This part houses the release that holds one 6 kg bomb under a multirotor.

Datum: on the strap's centre line, level with the hook's shaft, in the hook's mid-plane. Sizes in mm: x sideways, y up, z to the front.
- Rack bar: underside at y 58.5; two M5 screws from above at x ±20, z −3.5.
- Hook: 5 thick, swings 58° on a 10 shaft at x −5.
- Crank: rim 27.9 across and 5 thick, front face at z −3.2, axis at y 20; hub 10 across, reaching back to z −12.5.
- Servo, on the back: ears at z −22; case 40 high (y −10 to 30), 20 wide, its front at z −13.5; four M3 screws at x ±5, y −14 and 34.
- Cover: 3 thick, at z 3; M3 screws at x ±17, y 38 and x 12, y −11.
- Strap: 7 wide, hangs in the hook at y −31, pulls 280 N in a hard landing, and must leave the hook when it opens.
- Bomb's cap: top at y −67.
- 250 a year.

Hook, crank and servo must stay in line, so one block of 6061 locates all three. It is milled from the hook's side, then from the servo's side, and last come the two M5 threads in its top.

The hook's pocket is 6 mm deep in all, which leaves 0.5 mm on each side of the hook. Its corners have a 2.1 mm radius for a 4 mm cutter. The crank's rim runs in a 28 mm bore, so the body takes the hook's push and the servo only turns. A 10 mm hole through the back carries the shaft.

Below, the body ends in a 3 mm cheek shaped like a ring, 26 mm across and parted by 7.6 mm for the strap. It keeps the strap in its place and strips it off as the hook swings away. The ring ends at y −37, 30 mm above the bomb's cap.

The model, in OpenSCAD:

```openscad
// Release body. Z lies along the shafts, with the cover toward +Z; Y is up through the strap.

$fn = 96;

eps = 0.01;
BOTH = [-1, 1];
PITCH = [[3, 0.5], [4, 0.7], [5, 0.8], [6, 1.0]];
SMALL_THREAD = 7;
STUD_THREAD = 12;
TUBE_D = 25;
UPPER_RUNG_Z = 486;
SERVO_L = 40;
SERVO_W = 20;
SERVO_NOSE = 10;
SERVO_CROWN = 8.5;
SERVO_MIDDLE = SERVO_L / 2 - SERVO_NOSE;
RACK_Z = UPPER_RUNG_Z + TUBE_D / 2;
PIVOT_Z = 440;
CLAW_Z = -24;
CLAW_IN = 7;
CLAW_OUT = 13;
CLAW_GAP = 7.6;
HOOK_X = -5;  // the hook's shaft lies beside the strap, so the seat falls away as it opens and the bomb's weight holds the crank on its stop
CRANK_Y = 20;
CRANK_D = 28;
CRANK_T = 5;
CRANK_HUB = 10;
RELEASE_OUTLINE = [[31, RACK_Z - PIVOT_Z], [31, 53], [23, 31], [17, 28], [17, -18]];
RELEASE_FACE = 3;
RELEASE_BACK = 22;
RELEASE_BOLTS = 40;
RELEASE_BOLT_Y = 3.5;
COVER_T = 3;
COVER_SCREWS = [[-17, 38], [17, 38], [12, -11]];
SHAFT_D = 10;

CRANK_FACE = -RELEASE_FACE - 0.2;
POCKET_R = 2.1;
CRANK_FLOOR = CRANK_FACE - CRANK_T - 0.2;
HOOK_ROOM = [[-40, -40], [7, -40], [7, -3], [14.5, 5], [14.5, 26], [-40, 26]];
RELEASE_SERVO_HOLES = [for (i = BOTH, j = BOTH) [5 * j, CRANK_Y - SERVO_MIDDLE - 24 * i]];

// A whole outline from its right half.
function both_sides(points) =
    concat(points, [for (i = [len(points) - 1 : -1 : 0]) [-points[i][0], points[i][1]]]);

module round_outer(r) {
    offset(r = r) offset(delta = -r) children();
}

module round_inner(r) {
    offset(r = -r) offset(delta = r) children();
}

// A blind thread up from the origin, with the tap drill three pitches deeper.
module tapped(d, depth) {
    pitch = lookup(d, PITCH);
    translate([0, 0, -eps]) {
        cylinder(d = d, h = depth + eps);
        cylinder(d = d - pitch, h = depth + 3 * pitch + eps);
    }
}

module release_face() {
    round_inner(4.5) polygon(both_sides(RELEASE_OUTLINE));
}

// The ring behind the hook, parted for the strap: it keeps the strap in its place, and strips it off the opening hook. The cover has the ring in front.
module claw() {
    foot = RELEASE_OUTLINE[4];
    round_outer(0.8) difference() {
        round_inner(POCKET_R) {
            translate([0, CLAW_Z]) circle(CLAW_OUT);
            translate([-CLAW_OUT, CLAW_Z]) square([2 * CLAW_OUT, CLAW_OUT]);
            translate([-foot[0], foot[1]]) square([2 * foot[0], -foot[1]]);
        }
        translate([0, CLAW_Z - 1]) {
            circle(CLAW_IN - 0.5);
            translate([-CLAW_GAP / 2, -CLAW_OUT]) square([CLAW_GAP, CLAW_OUT]);
        }
    }
}

module hook_room() {
    round_inner(POCKET_R) round_outer(POCKET_R) polygon(HOOK_ROOM);
}

module body() {
    difference() {
        union() {
            translate([0, 0, -RELEASE_BACK])
                linear_extrude(RELEASE_BACK + RELEASE_FACE) release_face();
            translate([0, 0, -RELEASE_FACE - COVER_T])
                linear_extrude(COVER_T) claw();
        }

        translate([0, 0, -RELEASE_FACE])
            linear_extrude(2 * RELEASE_FACE + eps) hook_room();

        // servo pocket
        translate([0, CRANK_Y - SERVO_MIDDLE, -RELEASE_BACK - eps])
            linear_extrude(SERVO_CROWN + 0.5 + eps)
                round_outer(POCKET_R) square([SERVO_W + 0.6, SERVO_L + 0.6], center = true);

        // hook shaft, crank and crank hub
        translate([HOOK_X, 0, -RELEASE_BACK])
            cylinder(d = SHAFT_D, h = RELEASE_BACK);
        translate([0, CRANK_Y, CRANK_FLOOR])
            cylinder(d = CRANK_D, h = RELEASE_BACK);
        translate([0, CRANK_Y, -RELEASE_BACK])
            cylinder(d = CRANK_HUB + 1, h = RELEASE_BACK);

        for (p = RELEASE_SERVO_HOLES)
            translate([p[0], p[1], -RELEASE_BACK]) tapped(3, SMALL_THREAD);
        for (p = COVER_SCREWS)
            translate([p[0], p[1], RELEASE_FACE]) rotate([180, 0, 0]) tapped(3, SMALL_THREAD);
        for (s = BOTH)
            translate([s * RELEASE_BOLTS / 2, RELEASE_OUTLINE[0][1], -RELEASE_BOLT_Y])
                rotate([90, 0, 0]) tapped(5, STUD_THREAD);
    }
}

body();
```
